This part ties a motor to the top of a robot's upright; 400 a year, dry indoor use. Millimetres: x from the screw, y from the upright's back, z up from its end. Upright: M3 threads at x±29.5, y5.5/43; its screw, with a 16 mm hexagon nut to z2, passes at y42. The motor, 40 square, hangs at x−78, y42 and shifts ±2 along x. It enters from above with lead outlets 10 deep, 19 wide behind. Its carrier lies on top, on M4 screws at x−106/−50, y25/41. A motor cover hangs below: M3 threads at x−105.5/−50.5, y17, at x−105.5, y50 and at x−50.5, y61.5. A hood, 147x65 inside, centred at x−38, y34.5, is screwed on from front and back: M3 at x24/−106, z4. A sensor lead passes at x−26, y16 in a bush for a 10 mm hole, 5 deep. Earth: M4, x−52, y9. The belt pulls 100 N at z20.

The belt pulls motor and screw together, so one stiff plate should hold both. I mill it from 6061-T6 flat bar, 8 mm thick, which also gives the M3 threads in its edges enough metal. At 146.6 x 64.6 mm it fills the hood with 0.2 mm of play a side at the rim.

The motor's window is 45 x 41 mm, which allows the 4 mm of belt adjustment. A tongue, 34 mm wide, opens it toward the back, so the motor goes in with its outlets.

Beside the window only strips of 4.3 and 6.8 mm remain. The belt acts 16 mm above the plate's middle, so 100 N bend them with about 14 MPa, even without help from the motor's carrier.

The motor cover's screws have sunk heads, so the carrier slides over the plate freely. The lead's hole is opened to 12 mm from below, which leaves the 5 mm seat that the bush grips.

CAD program (build123d, mm):

```python
"""Head plate. Ties the motor to the upright; the motor hangs through its window, the leads through the window's tongue."""

import math
from types import SimpleNamespace as Sizes
from build123d import *

PITCH = {2: 0.4, 3: 0.5, 4: 0.7, 5: 0.8, 6: 1.0}
CLEARANCE = {2: 2.4, 3: 3.4, 4: 4.5, 5: 5.5, 6: 6.6}
COUNTERBORE = {3: (6, 3.5), 4: (7.5, 4.5), 5: (9.5, 5.5), 6: (11, 6.5)}  # diameter, depth
PIN = 4
DOWEL = 5
SLIP = 0.02
UP = (0, 0, 1)
DOWN = (0, 0, -1)
LEFT = (0, 1, 0)
RIGHT = (0, -1, 0)


def grid(xs, ys):
    return [(x, y) for x in xs for y in ys]


def both(*sizes):
    return [side * size for size in sizes for side in (-1, 1)]


def row(first, last, count):
    return [first + (last - first) * k / (count - 1) for k in range(count)]


PLATE_T = 12
POST_H = 22
PAD_H = 12
PLATE_TOP = PAD_H + POST_H + PLATE_T
RISER_T = 12
RISER_TOP = PLATE_TOP + RISER_T
GUIDE_EG15 = Sizes(size="Large", width=15, rail_h=12.5, height=24, under=4.5, block_w=34, block_l=56.8, holes=(26, 26), tapped=6, block_screw=(4, 12),
                   screw=(4, 14), pitch=60, sunk=5.3, inlet=(7, 5.7, 18.5))  # inlet: diameter, length and height of the grease nipple
GUIDE_MGW12 = Sizes(size="Wide", width=24, rail_h=8.5, height=14, under=3.4, block_w=40, block_l=46.1, holes=(15, 28), tapped=3.6, block_screw=(3, 6),
                    screw=(4, 10), pitch=40, sunk=4.5, inlet=(2, 0, 11.2))  # an oil hole in place of the nipple
GUIDE_MGN15 = Sizes(size="Small", width=15, rail_h=10, height=16, under=4, block_w=32, block_l=42.1, holes=(20, 25), tapped=4, block_screw=(3, 6),
                    screw=(3, 10), pitch=40, sunk=4.5, inlet=(4.5, 4.5, 13))
DRIVE_15 = Sizes(size="Large", free_size="Large", d=15, root=12.6, journal=12, end=10, fixed=(12, 28, 8), free=(10, 26, 8), clip=(9.6, 13, 1), lock_nut=(19, 8),
                 shoulder=4, shoulder_d=24, ring=30, ring_bore=23, spacer_d=16.5, coupling=(32, 28), hub_screw=(3, 10, 11.5), coupling_room=36,
                 nut_d=28, nut_l=42, flange=(46, 40, 32, 8), nut_holes=(15.5, 11.5), nut_screw=4)
DRIVE_12 = Sizes(size="Small", free_size="Small", d=12, root=10.2, journal=8, end=6, fixed=(8, 22, 7), free=(8, 22, 7), clip=(7.6, 10.5, 0.8), lock_nut=(14, 6.5),
                 shoulder=3, shoulder_d=18, ring=24, ring_bore=17.5, spacer_d=12, coupling=(19, 20), hub_screw=(2, 6, 6.5), coupling_room=26,
                 nut_d=22, nut_l=30, flange=(36, 30, 26, 6), nut_holes=(11.5, 9.5), nut_screw=3)
DRIVE_12_BELT = Sizes(**vars(DRIVE_12) | dict(size="Medium", journal=10, end=8, fixed=(10, 26, 8), lock_nut=(16, 8), shoulder_d=21, ring=28, ring_bore=20, spacer_d=14.5))
SERVO_200 = Sizes(square=60, length=70, flange=6, pilot=50, pilot_h=3, circle=70, screw=5, shaft=14, shaft_l=30, brake=0, torque=0.64, peak=1.91)
SERVO_100 = Sizes(square=40, length=68.5, flange=5, pilot=30, pilot_h=2.5, circle=46, screw=4, shaft=8, shaft_l=25, brake=0, torque=0.32, peak=0.95)
SERVO_100_BRAKE = Sizes(**vars(SERVO_100) | dict(length=109, brake=40.5))
BUMPER_16 = Sizes(piece="Large bumper", d=16, h=20, stud=4)  # X: 10 J in 8 mm, 3.1 kN
BUMPER_12 = Sizes(piece="Medium bumper", d=12, h=16, stud=4)  # Y: 4.5 J in 6.5 mm, 1.8 kN
BUMPER_8 = Sizes(piece="Bumper", d=8, h=10, stud=3)  # Z: 1.1 J in 4 mm, 0.7 kN
OUTLET_H = 10
SPACER_L = 3
CAP_WALL = 2.5
COVER_T = 3
SEAT_DEPTH = 1
RAIL_GAP = 0.5
END_SCREW_INSET = 6
RIB_MARGIN = 2
TABLE_GAP = 1.5
FLAG_T = 1
COVER_SCREW_Y = 14


class Module:
    """The sizes that follow from a module's own."""

    def __init__(self):
        d, g = self.drive, self.guide
        self.seat = self.floor - SEAT_DEPTH
        self.deck = self.seat + g.height
        self.wing_top = self.height + TABLE_GAP
        self.table_top = self.wing_top + self.table_t
        self.cover_under = self.height - COVER_T
        self.first = (self.end_l + self.housing_x - self.stroke) / 2
        self.last = self.first + self.stroke
        reach = self.slider_l / 2 + self.bumper.h
        self.range = [self.end_l + reach - self.at, self.housing_x - reach - self.at]  # from bumper to bumper
        self.bearings_end = d.shoulder + 2 * d.fixed[2]
        self.thread_end = self.bearings_end + SPACER_L + d.lock_nut[1] + 1
        self.motor_x = self.housing_x + self.housing_l
        self.free_x = self.end_l - 1 - d.free[2]
        self.rail_x = self.end_l + RAIL_GAP
        self.rail_l = self.housing_x - RAIL_GAP - self.rail_x
        holes = int((self.rail_l - 20) // g.pitch) + 1
        self.rail_holes = [self.rail_l / 2 + (k - (holes - 1) / 2) * g.pitch for k in range(holes)]
        self.rail_screws = grid([self.rail_x + x for x in self.rail_holes], self.rails)
        self.blocks = grid(both(self.block_x), self.rails)
        self.block_screws = [(x + u, y + v) for x, y in self.blocks for u, v in grid(both(g.holes[0] / 2), both(g.holes[1] / 2))]
        self.datum_y = max(self.rails) - g.block_w / 2 if self.keel else g.block_w / 2
        self.bumpers = grid(both(self.bumper_y), [self.bumper_z])
        self.rib = [self.bumper_z + z for z in both(self.bumper.d / 2 + RIB_MARGIN)]
        self.nut_screws = [(y, self.axis + z) for y, z in grid(both(d.nut_holes[0]), both(d.nut_holes[1]))]
        self.motor_screws = grid(both(self.motor.circle / 8 ** 0.5), both(self.motor.circle / 8 ** 0.5))
        self.wing_screws = grid(self.wing_screw_xs, both(self.wing_screw_y))
        self.wing_pins = [(-self.wing_pin_x, -self.wing_screw_y), (self.wing_pin_x, self.wing_screw_y)]
        self.end_screws, self.end_pins = (grid([self.end_l - END_SCREW_INSET], ys) for ys in (self.end_screw_ys, both(self.end_pin_y)))
        self.housing_pins = [(x, 0) for x in sorted({x for x, _ in self.housing_screws})]
        self.block_pins = self.end_pins + [(self.housing_x + x, y) for x, y in self.housing_pins]
        self.cover_screws = grid((self.end_cover_x, self.housing_x + self.housing_cover_x), both(COVER_SCREW_Y)) if not self.cover_ports else []
        self.board_y = self.flag_y - FLAG_T / 2
        self.board_x = self.first + self.flag_x - 32
        self.board_l = self.stroke + 68
        self.board_holes = row(5, self.stroke + 49, math.ceil((self.stroke + 44) / 150) + 1)
        self.sensors = (27, self.stroke + 17, self.stroke + 37)  # near limit, home, far limit; home lies at the motor end, so Z homes upward
        self.board_screws = [(self.board_x + x, self.board_y) for x in self.board_holes]


class BaseSlide(Module):
    name, stroke, lead, at = "X", 250, 20, 269
    length, width, height, wall_top, wall, lip, groove = 584, 130, 76, 55, 5, 59, 15
    ports, cover_ports, cover_half, channel = grid(both(60), [27]) + grid(both(29), [6]), grid(both(35), [71.5]), 56, 42
    table_l, table_t, wing, recess = 130, 9, 67, 30
    guide, drive, motor, floor, axis = GUIDE_EG15, DRIVE_15, SERVO_200, 10, 41
    rails, block_x, slider_l = both(38), 30, 108
    half, shelf_top, keel, keel_z, nut_x, pocket, pocket_r, web = 57.5, 66.5, 20.5, 24, 48, 26, 5.5, 8
    wing_screw, wing_screw_xs, wing_screw_y, wing_pin_x = 4, (-44, 0, 44), 62, 25
    table_screw, table_holes, table_dowel, table_dowels = 6, grid(both(48), both(48)), DOWEL + SLIP, grid([0], both(48))
    bumper, bumper_y, bumper_z = BUMPER_16, 36, 45
    end_l, end_half, end_top, end_screw_ys, end_pin_y, block_screw = 18, 46, 66, both(8, 40), 20, 5
    housing_x, housing_l, housing_half, housing_top, housing_screws = 427, 77, 30, 71.5, grid((10, 60), both(12))
    flag_x, flag_y, socket, earth = 20, -12, (-40, 24), (512, -52)
    mount_screw, mount_holes, mount_dowels = 6, grid((40, 292, 544), both(53.5)), grid((166, 418), [53.5])


class SmallModule(Module):
    height, wall_top, groove, cover_ports, end_cover_x = 68, 53, 26, [], 10
    table_l, table_t = 110, 9
    floor, axis, rails = 8, 42, [0]
    shelf_top, keel, nut_x, pocket, pocket_r, web = 60.5, 0, 11, 19.5, 4.5, 5.5
    end_l, end_top, block_screw = 16, 65, 4
    housing_half, housing_top, flag_x, wing_pin_x, table_screw, mount_screw = 22, 65, 0, 0, 5, 5


class Arm(SmallModule):
    name, stroke, lead, at, motor = "Y", 300, 20, 281, SERVO_100
    length, width, lip, cover_half, channel, wing, recess = 584, 86, 34, 32, 0, 43, 14
    wall, earth = 8, (560, 28)
    ports, socket = grid(both(37.5), (12, 40)), (0, 24)
    table_l = 100  # shorter than the adapter, so that it stays clear of the cover's screws when the bumpers are squeezed
    table_holes, table_dowel, table_dowels = grid(both(41), both(36)), DOWEL + SLIP, grid([0], both(24))
    guide, block_x, drive = GUIDE_MGW12, 23.5, DRIVE_12  # the wide rail bears Z's 9 N m of roll with 140 N m static
    slider_l, half, flag_y, wing_screw, wing_screw_xs, wing_screw_y = 78, 32, -26.5, 4, both(22), 38
    bumper, bumper_y, bumper_z, end_half, end_screw_ys, end_pin_y = BUMPER_12, 25, 42, 31, both(6, 25), 15
    housing_x, housing_l, housing_cover_x, housing_screws = 433, 64, 10, grid((8, 46), both(13))
    mount_holes, mount_dowels = grid((437, 487, 537), both(29)), grid((462, 512), [0])


class Upright(SmallModule):
    name, stroke, lead, at, motor = "Z", 150, 10, 145, SERVO_100_BRAKE
    length, width, wall, lip, cover_half, channel, wing, recess = 310, 68, 4, 28.5, 26, 10, 36, 14
    ports = grid(both(29.5), (5.5, 43))
    wing_screw, wing_screw_xs, wing_screw_y, housing_cover_x = 3, both(40), 31.5, 15
    table_holes = grid(both(20, 40), both(22.5))  # the tool face
    table_dowel, table_dowels = PIN, grid([0], both(22.5))
    guide, block_x, drive, slider_l, half, flag_y = GUIDE_MGN15, 25, DRIVE_12_BELT, 90, 25, -22.5
    bumper, bumper_y, bumper_z, end_half, end_screw_ys, end_pin_y = BUMPER_8, 21, 27.5, 25, both(20), 10
    housing_x, housing_l, housing_screws = 282, 28, grid((5.5, 22.5), both(13))
    housing_half = 21  # its top lies within the flat of the cover's underside
    mount_holes, mount_dowels = grid((94, 134), both(22)), grid([114], both(22))


X, Y, Z = BaseSlide(), Arm(), Upright()
EARTH_SCREW = 4
X_CENTRE, X_START, ARM_BACK, ARM_Z, Y_START, Z_BOTTOM = 236, -294, -28, 199, -251, 85
ADAPTER_T = 12
X.place = Plane((X_CENTRE, X_START, RISER_TOP), (0, 1, 0), UP).location
Y.place = Plane((Y_START, ARM_BACK, ARM_Z), (1, 0, 0), (0, -1, 0)).location
Z.place = Plane((Y_START + Y.at, ARM_BACK - Y.table_top - ADAPTER_T, Z_BOTTOM), UP, (0, -1, 0)).location
HEAD_W = 152
HEAD_D = 70
HEAD_R = 5
HEAD_X = -38
HEAD_Y = 34.5
HEAD_SCREW_XS, HEAD_SCREW_Z = (24, -106), 4
HEAD_PLATE_T, HEAD_PLAY, HEAD_SCREW_WAY, MOTOR_PLATE_T = 8, 0.2, 20, 5
TEETH = 24
BELT_PITCH = 3
BELT_TEETH = 76
PULLEY_FACE = 12
PULLEY_HUB = 7
PULLEY_Z, PULLEY_L = HEAD_PLATE_T + MOTOR_PLATE_T + 1, PULLEY_FACE + PULLEY_HUB
BELT_SPAN = (BELT_TEETH - TEETH) * BELT_PITCH / 2
MOTOR_X = -BELT_SPAN
TENSION = 2
TENSION_SCREWS = grid([MOTOR_X + x for x in both(28)], (25, 41))
SLEEVE_PORTS = [(MOTOR_X + side * 27.5, y) for side, y in ((-1, 17), (1, 17), (-1, 50), (1, 61.5))]  # a driver reaches each past motor plate and belt
LEAD_HOLE, LEAD_HOLE_D, BUSH_SEAT, BUSH_ROOM_D = (-26, 16), 10, 5, 12  # passes the sensor lead's plug
HEAD_EARTH = (-52, 9)
Z.thread_end, Z.screw_end = Z.length + PULLEY_Z - Z.housing_x, Z.length + PULLEY_Z + PULLEY_L
for module in (X, Y):
    module.screw_end = module.motor_x - module.motor.shaft_l - 1
PLUG_REACH, Y.plug_drop, Z.plug_drop = 28, 29, 45


def facing(way, level, points):
    """Places on a face that looks along an axis; the points give the two other coordinates."""
    k = [abs(w) for w in way].index(1)
    return [Plane((*p[:k], level, *p[k:]), z_dir=way).location for p in points]


def drilled(places, d, depth):
    with Locations(*places):
        Cylinder(d / 2, depth, align=(Align.CENTER, Align.CENTER, Align.MAX), mode=Mode.SUBTRACT)


def tapped(places, size, depth):
    """A blind thread, with its core hole three pitches deeper."""
    drilled(places, size, depth)
    drilled(places, size - PITCH[size], depth + 3 * PITCH[size])


def counterbored(places, size, through):
    drilled(places, CLEARANCE[size], through)
    drilled(places, *COUNTERBORE[size])


def head_outline(inset=0, depth=HEAD_D):
    with BuildSketch() as outline, Locations((HEAD_X, HEAD_Y)):
        RectangleRounded(HEAD_W - 2 * inset, depth - 2 * inset, HEAD_R - inset)
    return outline.sketch


def head_screws(inset):
    return [place for way, side in ((LEFT, 1), (RIGHT, -1)) for place in facing(way, HEAD_Y + side * (HEAD_D / 2 - inset), grid(HEAD_SCREW_XS, [HEAD_SCREW_Z]))]


with BuildPart() as plate:
    extrude(head_outline(CAP_WALL + HEAD_PLAY), HEAD_PLATE_T, dir=UP)
    with BuildSketch() as window:
        with Locations((MOTOR_X, Z.axis)):
            Rectangle(Z.motor.square + 1 + 2 * TENSION, Z.motor.square + 1)
        with Locations((MOTOR_X, Z.axis - Z.motor.square / 2)):
            Rectangle(34, 2 * OUTLET_H + 6)
        fillet(window.vertices(), 2.7)
    extrude(amount=HEAD_PLATE_T, mode=Mode.SUBTRACT)
    drilled(facing(UP, HEAD_PLATE_T, [(0, Z.axis)]), HEAD_SCREW_WAY, HEAD_PLATE_T)
    drilled(facing(UP, HEAD_PLATE_T, [HEAD_EARTH]), EARTH_SCREW, HEAD_PLATE_T)
    drilled(facing(UP, HEAD_PLATE_T, [LEAD_HOLE]), LEAD_HOLE_D, HEAD_PLATE_T)
    drilled(facing(DOWN, 0, [LEAD_HOLE]), BUSH_ROOM_D, HEAD_PLATE_T - BUSH_SEAT)
    drilled(facing(UP, HEAD_PLATE_T, Z.ports), CLEARANCE[3], HEAD_PLATE_T)
    counterbored(facing(UP, HEAD_PLATE_T, SLEEVE_PORTS), 3, HEAD_PLATE_T)
    drilled(facing(UP, HEAD_PLATE_T, TENSION_SCREWS), 4, HEAD_PLATE_T)
    tapped(head_screws(CAP_WALL + HEAD_PLAY), 3, 6.5)

result = plate.part
```
